The centre panel of an indoor drop-leaf table turns a quarter turn on its frame and carries a hinged leaf on each long side; 400 are needed a year. From the middle of its underside, the hinge pins are 101 mm to each side and 3.5 mm up. The leaves are 580 mm long and 20 mm thick, with a cove of 12.8 mm radius about the pin and a lip that ends 0.7 mm short of the pin line. Hinges 38 mm wide are centred 250 mm each way along; their flaps are 1.8 mm thick and reach 32 mm inwards, and their barrels measure 6 mm. Each of these flaps takes three 3.5 × 15 mm screws: two 13 mm in from the pin, 12.5 mm to each side of the hinge's middle, and one 26 mm in, on the middle. A swivel block is held by four 4 mm screws at (38, −38), (20, 20) and the points opposite, 15 mm deep. The ends can overhang their support by 212 mm, with 50 N at the edge.

To match the leaves, the panel is 580 mm long and 20 mm thick. Each long edge has a quarter-round of 12 mm radius about the pin, 0.8 mm clear of the cove, below a 4.5 mm shoulder that stands over the pin and stops the leaf.

It is edge-glued oak with the grain along the hinges, which is also the way that the ends overhang: 50 × 212 / (202 × 20² / 6) = 0.8 MPa.

A router cuts the underside first. The hinge recesses are 2.3 mm deep, so that the flaps lie 0.5 mm below the wood. Slots 7.5 mm deep take the barrels. Under the quarter-round the recess is 1 mm deeper, so that a rising leaf stops on the shoulder and not on its hinge. Pilot holes of 16.5 mm leave 3.5 mm of wood above.

The ends get a moulding 16 mm wide, and the panel is oiled.

CAD program (CadQuery, mm):

```python
"""Top."""

import cadquery as cq

LENGTH = 580
PANEL_T = 20
JOINT_Y = 101  # shoulder of the rule joint, over the hinge pin
RULE_R = 12
RIM_W, RIM_STEP, RIM_DROP, RIM_R = 16, 1.5, 14, 40  # thumbnail moulding
EASE = 1.5  # chamfer round the undersides
HINGE_X = 250  # outside the circle that the frame's corners sweep
FLAP_T = 1.8
BARREL_D = 6
SHORT_FLAP = 32
SHORT_HOLES = [(-12.5, 13), (12.5, 13), (0, 26)]
SUNK = 0.5  # flaps and screw heads, below the wood
RECESS_W, RECESS_R = 39.5, 3.5
SLOT_W, SLOT_DEPTH = 8, 7.5  # for the barrel
FLAP_RELIEF = 1  # over the long flap, so that the leaf stops on the shoulder and not on its hinges
PIN_Z = SUNK + BARREL_D / 2
RECESS_DEPTH = SUNK + FLAP_T
HINGE_PILOT = 2.5
BLOCK_PILOT = 2.8
PILOT_DEPTH = 16.5
CLEAT_HOLES = [(38, -38), (20, 20), (-38, 38), (-20, -20)]
TOP_HINGE_SCREWS = [(s * (x + u), s * (v - JOINT_Y)) for s in (1, -1) for x in (-HINGE_X, HINGE_X) for u, v in SHORT_HOLES]


def rim_waste():
    """What the moulding takes off the panel's edge at +x."""
    return (
        cq.Workplane("XZ", origin=(LENGTH / 2, 0, 0))
        .moveTo(-RIM_W, PANEL_T - RIM_STEP)
        .radiusArc((0, PANEL_T - RIM_DROP), RIM_R)
        .lineTo(0, PANEL_T)
        .lineTo(-RIM_W, PANEL_T)
        .close()
        .extrude(LENGTH, both=True)
    )


nose = JOINT_Y + RULE_R  # the blank is two boards glued edge to edge, grain along x; drawn as one
top = (
    cq.Workplane("YZ")
    .moveTo(0, 0)
    .lineTo(nose, 0)
    .lineTo(nose, PIN_Z)
    .tangentArcPoint((JOINT_Y, PIN_Z + RULE_R), relative=False)
    .lineTo(JOINT_Y, PANEL_T)
    .lineTo(0, PANEL_T)
    .mirrorY()
    .extrude(LENGTH / 2, both=True)
    .faces("<Z")
    .edges()
    .chamfer(EASE)
)

rim = rim_waste()
top = top.cut(rim).cut(rim.mirror("YZ"))

recesses = (
    cq.Workplane("XY")
    .rarray(2 * HINGE_X, 2 * JOINT_Y, 2, 2)
    .rect(RECESS_W, 2 * (SHORT_FLAP + RECESS_R))
    .extrude(RECESS_DEPTH)
    .edges("|Z")
    .fillet(RECESS_R)
)
reliefs = (
    cq.Workplane("XY")
    .rarray(2 * HINGE_X, 2 * nose, 2, 2)
    .rect(RECESS_W, 2 * RULE_R)
    .extrude(RECESS_DEPTH + FLAP_RELIEF)
)
slots = (
    cq.Workplane("XY")
    .rarray(2 * HINGE_X, 2 * JOINT_Y, 2, 2)
    .slot2D(RECESS_W + SLOT_W, SLOT_W)
    .extrude(SLOT_DEPTH)
)
top = top.cut(recesses).cut(reliefs).cut(slots)

hinge_pilots = cq.Workplane("XY").pushPoints(TOP_HINGE_SCREWS).circle(HINGE_PILOT / 2).extrude(PILOT_DEPTH)
cleat_pilots = cq.Workplane("XY").pushPoints(CLEAT_HOLES).circle(BLOCK_PILOT / 2).extrude(PILOT_DEPTH)
top = top.cut(hinge_pilots).cut(cleat_pilots)

result = top
```
